Design the small key that keeps a toy car's side plate on its cross wall; 4,000 are needed a year. The wall's ear, 3 mm thick and 19 mm high, sticks out through the plate. Directly outside the plate, the ear's top edge has a notch 2.95 mm wide and 4.5 mm deep, narrowed to 2.8 mm by two crush ribs, and beyond the notch is a head about 5.5 mm long. A builder fits the key from above by hand, without tools or glue, and it must stay put when the car, 1.2 N, is lifted by one plate. A turning wheel passes nearby, so keep within 8 mm of the ear's middle plane on each side.

The key has to fill the notch and straddle the ear, which makes it a U, open at the bottom. It is laser-cut from 3 mm MDF, so its own thickness is a press fit in the notch between plate and head: the notch's ribs crush by 0.2 mm on the bridge.

The slot runs 14.5 mm up from the foot and leaves a bridge of 4.5 mm, exactly the notch's depth. At 19 mm high, the key ends flush with the ear at top and bottom.

It is 14 mm wide, 7 mm to each side of the ear, which stays clear of the wheel. The legs are 5.5 mm wide.

Friction alone holds it. The slot is 2.95 mm wide, and two ribs halfway up narrow it to 2.8 mm, so they crush by 0.2 mm on the ear. A flared mouth starts it straight. The top corners are rounded to 6.5 mm and the foot to 4 mm.

The model, in FreeCAD:

```python
"""Lock. A U-shaped key that drops over a bulkhead's ear, between its head and the side plate.

Drawn flat about its middle: y is up as fitted, x = 0 is the ear's middle plane, and z runs out from the side plate.
"""

import FreeCAD as App
import Part
from FreeCAD import Vector

BOARD = 3  # set to each batch of board as measured: every slot follows it
PRESS = 0.05  # a slot's walls are this much closer than what is pressed into it
GRIP, RIB_R = 0.2, 2  # and its crush ribs this much: twice the laser's tolerance, without splitting the board
SLOT = BOARD - PRESS
RIB_PITCH = BOARD - GRIP + 2 * RIB_R
LEAD_IN = 0.5  # chamfer at the slot's mouth
EAR_H = 19
LOCK_W, LOCK_BRIDGE, LOCK_TOP_R, LOCK_FOOT_R = 14, 4.5, 6.5, 4


def open_slot(depth):
    """A slot for one board that runs along +x from an edge through the origin, with a flared mouth and two crush ribs."""
    half = SLOT / 2
    side = [(-LEAD_IN, half + 2 * LEAD_IN), (LEAD_IN, half), (depth, half)]
    points = [Vector(x, -y, -BOARD) for x, y in side] + [Vector(x, y, -BOARD) for x, y in side[::-1]]
    shape = Part.Face(Part.makePolygon(points + points[:1])).extrude(Vector(0, 0, 2 * BOARD))
    ribs = [
        Part.makeCylinder(RIB_R, 4 * BOARD, Vector(depth / 2, y, -2 * BOARD))
        for y in (-RIB_PITCH / 2, RIB_PITCH / 2)
    ]
    return shape.cut(ribs)


slot = open_slot(EAR_H - LOCK_BRIDGE)
slot = slot.rotated(Vector(0, 0, 0), Vector(0, 0, 1), 90).translated(Vector(0, -EAR_H / 2, 0))

lock = Part.makeBox(LOCK_W, EAR_H, BOARD, Vector(-LOCK_W / 2, -EAR_H / 2, -BOARD / 2))
# only the edges along z have their middle at z = 0
top = [e for e in lock.Edges if abs(e.CenterOfMass.z) < 1e-6 and e.CenterOfMass.y > 0]
lock = lock.makeFillet(LOCK_TOP_R, top)
foot = [e for e in lock.Edges if abs(e.CenterOfMass.z) < 1e-6 and e.CenterOfMass.y < 0]
lock = lock.makeFillet(LOCK_FOOT_R, foot)

result = lock.cut(slot)
Part.show(result)
```
